The hydraulic ram of a pallet truck lifts the fork frame through one small piece, and that is the piece to design. It spans the gap between two upright steel ribs, 38 mm apart and 12.7 mm thick, which run across the truck.

Datum is the ram's axis, midway between the ribs, at the height where the ram's seat bears from below. The seat is a hardened ring, 19 mm inside and 30 outside. The ram's body below it is 34.9 mm thick and ends 9.3 mm below the datum, between the ribs, which reach 22 mm below the datum. A 16 mm stem on the ram passes up through your piece, and a 30 mm washer above keeps the two together. The stem must be free to shift 2 mm any way, so that the ram never guides the forks. A cover lies 32 mm above the datum.

The ram pushes up with at most 18.7 kN. 300 are needed each year.

The piece is a short, thick beam between the ribs. Taken as free at both edges with the force at one point, the moment is 18.7 kN × 38 / 4 = 178 N m. A plate 90 mm long and 12.7 mm thick, less its hole, has a section modulus of 70 × 12.7² / 6 = 1,880 mm³. That gives 94 MPa as a mean along the plate; beside the hole, where the welds leave the edges bare, it is higher.

S355 plate suits that stress and welds well to the ribs. The 90 mm length gives each rib a long weld, though not an unbroken one: seat and washer come within 2 mm of a rib when the stem shifts. So the 5 mm fillets, above and below, leave the middle 24 mm bare and run 33 mm at each end. Along the ribs the plate, cut 37.5 mm wide, then spans those 24 mm with 17.5 mm of steel beside its hole: 18.7 kN × 24 / 4 = 112 N m on 17.5 × 12.7² / 6 = 470 mm³, or 238 MPa, still under the steel's 355.

The hole is 20 mm: the 16 mm stem plus 2 mm all round. Toward the ribs the stem can't use all of that: the ram's body meets a rib after (38 − 34.9) / 2 = 1.5 mm, 0.5 mm short of the need. No shape of the plate changes that, so the ram's designer is asked to turn the top 14 mm of the ram's body down to 33 mm, which gives 2.5 mm. Without that, the need is missed. With the stem central, the seat bears on a ring from 20 to 30 mm, 393 mm², at 48 MPa. A larger hole would eat into that ring. The outline is a plain rectangle that drops between the ribs, laser cut together with its hole. It is 37.5 mm wide: at 38 mm, as much as the gap, it would have no play to drop in.

CAD program (CadQuery, mm):

```python
"""Ram pad. The brief's datum lies at x = 0, y = 229, z = 620; x runs along the ribs, and z points up."""

import cadquery as cq

T13 = 12.7
RAM_Y = 229
RAM_TOP = 620
BRIDGE_GAP = 38
PAD_W = BRIDGE_GAP - 0.5  # the play lets it drop between the ribs
RAM_STEM = 16

plate = (
    cq.Workplane("XY", origin=(0, RAM_Y, RAM_TOP))
    .rect(90, PAD_W)
    .circle((RAM_STEM + 4) / 2)  # the ram's stem floats in it
    .extrude(T13)
)

result = plate
```
